A hospital robot's goods bay is divided by one shelf, which staff take out without tools for washing. It must not slide forward by itself when the robot brakes.

It runs in two channels on the side walls. Datum: the top face of the channels' lower flanges, midway between them.
- Channel webs: 288 mm apart, bent into the flanges at an inner radius of 1 mm. Lower flanges reach to 131 mm from the centreline.
- Upper flanges: undersides 17 mm above the datum; they keep a half-drawn shelf from tipping.
- Channels: 306 mm long, open at both ends; their rear ends are 4.75 mm from the back wall.
- Room from back wall to door: 319 mm.
- Load: 15 kg, taken as 150 N spread over the shelf.
- Disinfectant and hot washing; bare hands.

Make 200 a year.

The shelf has to be caught by something that needs no latch, spring or tool. I let its own folded edges do it.

It is a tray of 1 mm stainless 304 with four edges folded down, 285 wide and 309.5 deep. The side edges are 12 deep and stand on the channels' lower flanges. Front and rear edges are 16 deep, so they hang 4 below the top of those flanges, over the channels' ends, and block sliding either way. Under the upper flanges there are 5 of free height: lift the shelf 4 and it draws out.

It stands 1.5 clear of the web at each side, but after 0.8 a side edge starts to climb the channel's bend. Lengthwise it has 1.5 of play in all.

Front and rear edges also act as beams. Taken alone as two strips 1 × 16, less their broken edges, they see 150 × 284 / 8 / 83 = 64 MPa, far below the steel's yield. The folds stop 3 short of each corner, so they can be bent without a clash, and water drains there.

Bare hands lift the shelf by its folded edges, and raw 1 mm sheet with square corners can cut. So the free corners of all four are rounded to a radius of 3, and every cut edge is broken by 0.3 on both faces. The side edges keep a flat 0.4 wide to stand on, and at their lowest the front and rear edges still reach 136.5 - 131 = 5.5 across the end of each lower flange.

CAD program (build123d, mm):

```python
"""Bay shelf. Its deeper lips drop over the channels' ends: it must be lifted before it slides.
z = 0 is the underside of the sheet, 11 above the brief's datum."""

from build123d import *

LINER, BAY_HALF, BAY_FRONT, BAY_BACK, LIP = 1, 145, -150.5, 165, 12
BAY_D = BAY_BACK - BAY_FRONT
SHELF_D, SHELF_CATCH = BAY_D - 6, 4
CORNER_R, EDGE_BREAK = 3, 0.3  # bare hands lift the shelf by its lips


def folded(line, t, width, plane=Plane.YZ):
    """Sheet along a centre line, bent at an inner radius of one thickness."""
    with BuildSketch(plane) as section:
        with BuildLine():
            FilletPolyline(*line, radius=1.5 * t)
        trace(line_width=t)
    extrude(section.sketch, amount=width / 2, both=True)


def both_halves(points):
    """The right half of an outline, and back along the left."""
    return [*points, *[(-x, y) for x, y in reversed(points) if x]]


def tray(width, depth, catch=0):
    """A sheet on z = 0 with four lips folded down, and open corners; the front and rear lips are deeper by catch."""
    for span, length, plane, lip in ((depth, width, Plane.YZ, LIP + catch), (width, depth, Plane.XZ, LIP)):
        edge = (span - LINER) / 2
        folded(both_halves([(edge, LINER - lip), (edge, LINER / 2)]), LINER, length - 6 * LINER, plane)


with BuildPart() as part:
    tray(2 * BAY_HALF - 5, SHELF_D, SHELF_CATCH)
    fillet(part.edges().filter_by(lambda e: e.center().Z < -LIP / 2 and e.length < 2 * LINER), CORNER_R)  # the lips' free corners
    # From the lips' lower edges the chamfer runs on round the corners and over the bends, along every cut edge
    chamfer(part.edges().filter_by(lambda e: e.center().Z < -LIP / 2 and e.length > SHELF_D / 2), EDGE_BREAK)

result = part.part
```
